Fingertip of a robot hand: I want the soft touch surface over a pressure sensor. The sensor board is 11 x 17 mm, and its face lies 1 mm below the fingertip's slanted face. Measure lengths from the start of that face; the board runs from 0.3 to 17.3. A round conductive electrode, 8.6 mm across and 0.9 high, stands on the board with its centre at 9. Your piece must hold it lightly against the board's contacts at all times, and pass a finger load of up to 12 N on to it. The hard cover round it leaves an opening 15.2 mm wide, and 20 mm long at the board's level. The skin must touch an object before the cover does. 1,000 a year.

Grip, softness and a constant push on the electrode all point to silicone, pressed in a mould that parts on the skin's flat back.

The skin is 14.4 mm wide and ends at 19 mm, so it covers the whole board and keeps 0.4 mm to the cover on each side. Its lower 1 mm fills the depth down to the board, where it is bonded. Above that it rises as a 1.6 mm crown with sloping edges, so it meets an object first.

The pocket for the electrode is 8.6 mm across but only 0.8 mm deep. The electrode is 0.9 high, so the skin squeezes it by 0.1 mm and keeps its feet on the contacts. Over the electrode 1.8 mm of silicone remain, which spread a sharp edge's load before it reaches the sensor.

The model, in FreeCAD:

```python
"""Tip skin."""

import math
import FreeCAD as App
import Part
from FreeCAD import Vector

Z = Vector(0, 0, 1)
TIP_BOARD_T = 0.8
TIP_SEAT = -1.8
SKIN_W, SKIN_L, SKIN_CROWN = 14.4, 19, 1.6
ELECTRODE_Y = 9
ELECTRODE_D = 8.6
ELECTRODE_T = 0.6
ELECTRODE_GAP = 0.3
ELECTRODE_SQUEEZE = 0.1


def outline(corners, z):
    """A closed wire at height z through (x, y, r), each corner rounded by r."""
    rounds = []
    for i, (x, y, r) in enumerate(corners):
        corner = Vector(x, y, z)
        before = Vector(*corners[i - 1][:2], z) - corner
        after = Vector(*corners[(i + 1) % len(corners)][:2], z) - corner
        before.normalize()
        after.normalize()
        # the corners are all square
        middle = corner + (before + after) * (r * (1 - math.sqrt(0.5)))
        rounds.append((corner + before * r, middle, corner + after * r))
    edges = []
    for i, (start, middle, end) in enumerate(rounds):
        edges.append(Part.Arc(start, middle, end).toShape())
        edges.append(Part.LineSegment(end, rounds[(i + 1) % len(rounds)][0]).toShape())
    return Part.Wire(edges)


def tongue(width, start, end, r, z):
    return outline([(-width / 2, start, 0.6), (width / 2, start, 0.6), (width / 2, end, r), (-width / 2, end, r)], z)


bottom = TIP_SEAT + TIP_BOARD_T
base = Part.Face(tongue(SKIN_W, 0.2, SKIN_L, 6, bottom)).extrude(Z * -bottom)
crown = Part.makeLoft([
    tongue(SKIN_W - 1.4, 0.4, SKIN_L - 0.6, 5.5, 0),
    tongue(SKIN_W - 4, 0.7, SKIN_L - 2.4, 4.2, SKIN_CROWN),
], True, False)
electrode = Part.makeCylinder(ELECTRODE_D / 2, ELECTRODE_GAP + ELECTRODE_T - ELECTRODE_SQUEEZE, Vector(0, ELECTRODE_Y, bottom), Z)

result = base.fuse(crown).cut(electrode)
Part.show(result)
```
